This lid closes an ABS battery shell and hangs it under a toy aircraft, where a child slides it 3 mm forward to lock and frees it with a pinch. From the aircraft's centre at the belly's underside (x left, y aft, z up, mm), the belly is 0.95 thick, with slots 1.3 wide at (±8.5, −9) and (±6.5, 14.8) that open 3 aft into holes of 2.4 x 2.7, a catch window 4.6 wide from y −20.1 to −17.7, and sprung contacts, 6.7 wide in all, that press down with about 3 N at y 18; a circuit board lies at z 4. The shell's rim is at z −1.15, 14.8 wide at y −22.4, 23.2 amidships and 18.4 at y 28, with a nose notch 8 wide and 1.9 deep over a recess as wide, open below, whose back is at y −20.5. In the shell, whose wall is 1.1 thick, lie a cell from y −12.5 to 12.5, ledges at y 17 and, under the contacts, a second board that ends at y 26.7; falls reach 1 m, and 100,000 are needed a year.

The shell is ABS and the lid is welded to it, so it is ABS too, a moulded plate 1 mm thick. Four hooks with 1.1 mm lips hang it in the belly's slots with 0.15 mm of play, and 0.5 mm chamfers help them find the holes. Windows under the lips let the mould's core form their undersides without slides.

The catch is a tongue cut from the plate, 7 mm wide and 12 mm from root to barb. The barb's square face engages 0.8 mm; the belly holds the barb down during the slide, until it springs up into its window. A tab hangs from the tongue's end, and pushing it aft bends the tongue down. With 2.3 GPa, that takes 2 × 2,300 × 0.58 × 0.8 / 12² = 15 N mm, or 3.5 N from a fingertip on the tab, 4.3 mm below the tongue's middle. The pinch strains the tongue by 0.56 %; the slide, which loads it at the barb, by 1.5 × 0.8 / 12² = 0.83 %. An 8 x 6.4 mm opening lets the contacts pass during the slide.

The part in CadQuery (millimetres):

```python
"""Battery lid. The belly's underside, the brief's z = 0, lies at z = 12 here (FLOOR_Z); x and y are the brief's."""

import math
import cadquery as cq

DRAFT = 1
PLATE = 0.95
FLOOR_Z = 12
TUB_X = 13
CONTACT_Y = 18
CONTACT_SIZE = (8, 8.3, 2.8)
SHELL_WALL = 1.1
PACK_WALL = 1.0
PACK_PLAY = 0.15
PACK_SLIDE = 3
LID_TOP = FLOOR_Z - PACK_PLAY
LID_Z = LID_TOP - PACK_WALL
PACK_NOSE, PACK_TAIL = -22.4, 28
PACK = [(7.4, PACK_NOSE), (11.6, -12.6), (11.6, 13), (9.2, PACK_TAIL)]
CELL_SIZE = (20, 25, 8)
CELL_Y = 0
HOOKS = [(8, -9), (6, 14.8)]  # the pairs differ in width, so the pack goes on one way only; the rear pair stands beside the contacts
HOOK_L, HOOK_LIP, HOOK_CHAMFER = 2.4, 1.1, 0.5
LATCH_Y, LATCH_L, LATCH_W, LATCH_SLOT = -18, 12, 7, 1  # the barb's square face, and the tongue from there to its root
LATCH_BARB, LATCH_BARB_W, LATCH_BARB_L = 0.8, 4, 1.8
LATCH_TAB_Y, LATCH_TAB_Z = -23.2, 6.2  # the release tab in the pack's nose: its face and its lower end
PACK_LEDGE = (7.9, 17)


def both_sides(half):
    """A symmetric outline from its +x half."""
    return half + [(-x, y) for x, y in reversed(half)]


def prism(half, z, height, lean, inset=0, corner=1.0):
    """A symmetric outline with round corners, true at its foot z and narrowing upward by lean degrees."""
    outline = cq.Workplane("XY", origin=(0, 0, z)).polyline(both_sides(half)).close()
    if inset:
        outline = outline.offset2D(-inset, "intersection")
    body = outline.extrude(height, taper=lean)
    return body.edges().filter(lambda edge: abs(edge.tangentAt(0).z) > 0.5).fillet(corner)


def hook_places():
    return [(side, x, y) for side in (-1, 1) for x, y in HOOKS]


def hook_windows(z0, z1):
    """The openings in the lid under the hooks' lips."""
    return (
        cq.Workplane("XY", origin=(0, 0, z0))
        .pushPoints([(side * (x + PACK_WALL + HOOK_LIP / 2 + 0.1), y) for side, x, y in hook_places()])
        .box(HOOK_LIP + 0.2, HOOK_L + 0.4, z1 - z0, centered=(True, True, False))
    )


def make_hook():
    """A stem on x = 0 with its lip toward +x. The chamfers on top find the keyhole, the one under the lip leads it onto the floor."""
    lip_z = FLOOR_Z + PLATE + PACK_PLAY
    lip, top = PACK_WALL + HOOK_LIP, lip_z + PACK_WALL + 0.1
    return (
        cq.Workplane("XZ")
        .polyline([(0, LID_TOP), (PACK_WALL, LID_TOP), (PACK_WALL, lip_z), (lip, lip_z), (lip, top), (0, top)])
        .close()
        .extrude(HOOK_L / 2, both=True)
        .faces(">Z")
        .edges()
        .chamfer(HOOK_CHAMFER)
        .edges(cq.selectors.NearestToPointSelector(((PACK_WALL + lip) / 2, -HOOK_L / 2, lip_z)))
        .chamfer(0.3)
    )


def make_spigot():
    outer = prism(PACK, LID_Z, 0.8, 3, SHELL_WALL + 0.1, 2).mirror("XY", (0, 0, LID_Z))
    inner = prism(PACK, LID_Z - 1, 2, 3, SHELL_WALL + PACK_WALL + 0.1 - math.tan(math.radians(3)), 1.1)
    # It stays clear of the cell, the ledges and the end of the board in the shell
    middle = cq.Workplane("XY", origin=(0, CELL_Y - CELL_SIZE[1] / 2 - 1.5, LID_Z)).box(
        2 * TUB_X, CELL_SIZE[1] / 2 + PACK_LEDGE[1] + 2.5, 4, centered=(True, False, True)
    )
    tail = cq.Workplane("XY", origin=(0, PACK_TAIL, LID_Z)).box(2 * TUB_X, 6, 4)
    return outer.cut(inner).cut(middle).cut(tail)


def make_pack_lid():
    lid = prism(PACK, LID_Z, PACK_WALL, DRAFT, 0, 3).union(make_spigot()).cut(hook_windows(LID_Z, LID_TOP))
    for x, y in HOOKS:
        hook = make_hook().translate((x, y, 0))
        lid = lid.union(hook).union(hook.mirror("YZ"))

    root, inner = LATCH_Y + LATCH_L, LATCH_TAB_Y + PACK_WALL
    slot_x = (LATCH_W + LATCH_SLOT) / 2
    latch_opening = (
        cq.Workplane("XY", origin=(0, 0, LID_Z - 1))
        .center(0, root - LATCH_L)
        .rect(LATCH_W + 2 * LATCH_SLOT, 2 * LATCH_L)
        .extrude(PACK_WALL + 1)
    )
    slot_ends = (
        cq.Workplane("XY", origin=(0, 0, LID_Z - 1))
        .pushPoints([(-slot_x, root), (slot_x, root)])
        .circle(LATCH_SLOT / 2)
        .extrude(PACK_WALL + 1)
    )
    contact_opening = (
        cq.Workplane("XY", origin=(0, CONTACT_Y - PACK_SLIDE / 2, LID_Z - 1))
        .rect(CONTACT_SIZE[0], PACK_SLIDE + 3.4)
        .extrude(PACK_WALL + 1)
        .edges("|Z")
        .fillet(0.5)
    )
    lid = lid.cut(latch_opening).cut(slot_ends).cut(contact_opening)

    # The catch: a tongue whose square barb locks the pack. Pinched toward the pack's tail, the tab bends the tongue down and frees it
    tongue = (
        cq.Workplane("YZ")
        .polyline([
            (root, LID_Z), (root, LID_TOP), (LATCH_TAB_Y + 0.1, LID_TOP), (LATCH_TAB_Y, LID_Z),
            (LATCH_TAB_Y + 0.1, LATCH_TAB_Z), (inner, LATCH_TAB_Z), (inner + 0.1, LID_Z),
        ])
        .close()
        .extrude(LATCH_W / 2, both=True)
        .edges(cq.selectors.NearestToPointSelector((0, inner + 0.1, LID_Z)))
        .fillet(0.5)
    )
    tip = FLOOR_Z + LATCH_BARB
    barb = (
        cq.Workplane("YZ")
        .polyline([(LATCH_Y - LATCH_BARB_L, LID_TOP), (LATCH_Y, LID_TOP), (LATCH_Y, tip), (LATCH_Y - LATCH_BARB_L / 2, tip)])
        .close()
        .extrude(LATCH_BARB_W / 2, both=True)
    )
    return lid.union(tongue).union(barb)


result = make_pack_lid()
```
